We need a post that holds a robot's cabinet above its electronics deck; four stand at the corners of each robot, so 800 a year. The deck's top face and the underside of the cabinet's floor are 76 mm apart. Both plates are 4 mm thick with 9 mm holes for M8 x 20 screws, in line with each other. The worst case is a 200 N shove on the robot's head. From the front or rear, where the posts stand only 200 mm apart, it reaches each post as about 420 N of pull or push and 50 N sideways. The outer skin comes as near as 14 mm to the post's axis. Dry indoor use.

A round bar with a thread in each end does this job, and it can be turned complete from bar. I take free-cutting steel, 16 mm across and 76 mm long, blackened.

The load does not set the diameter: 50 N x 38 mm is 1.9 N m, about 5 MPa in the tapped section, and the 420 N of pull adds 3 MPa. The seat and the thread do. Sixteen millimetres leaves a 4 mm wall round an M8 thread and a ring to sit on outside the 9 mm hole.

The screws reach 16 mm past the plate, so the threads are 19 mm deep in holes of 24 mm. That leaves 28 mm of solid bar in the middle. A 0.5 mm chamfer breaks both end edges.

The part in CadQuery (millimetres):

```python
"""Pillar."""

import cadquery as cq

PITCH = {3: 0.5, 4: 0.7, 5: 0.8, 6: 1, 8: 1.25}
PLATE = 4  # chassis, deck, floor and top plate
PILLAR_D = 16
DECK_Z = 272
FLOOR_Z = 352

PILLAR_L = FLOOR_Z - DECK_Z - PLATE
TAP_DEEP = {6: 20, 8: 24}  # drilled; the thread is 5 shorter
d = PILLAR_D
length = PILLAR_L
thread = 8
drill = round(thread - PITCH[thread] + 0.01, 1)

rod = cq.Workplane("XY").circle(d / 2).extrude(length).edges("%CIRCLE").chamfer(0.5)
for end in ("<Z", ">Z"):
    rod = rod.faces(end).workplane().cboreHole(drill, thread, TAP_DEEP[thread] - 5, TAP_DEEP[thread])

result = rod
```
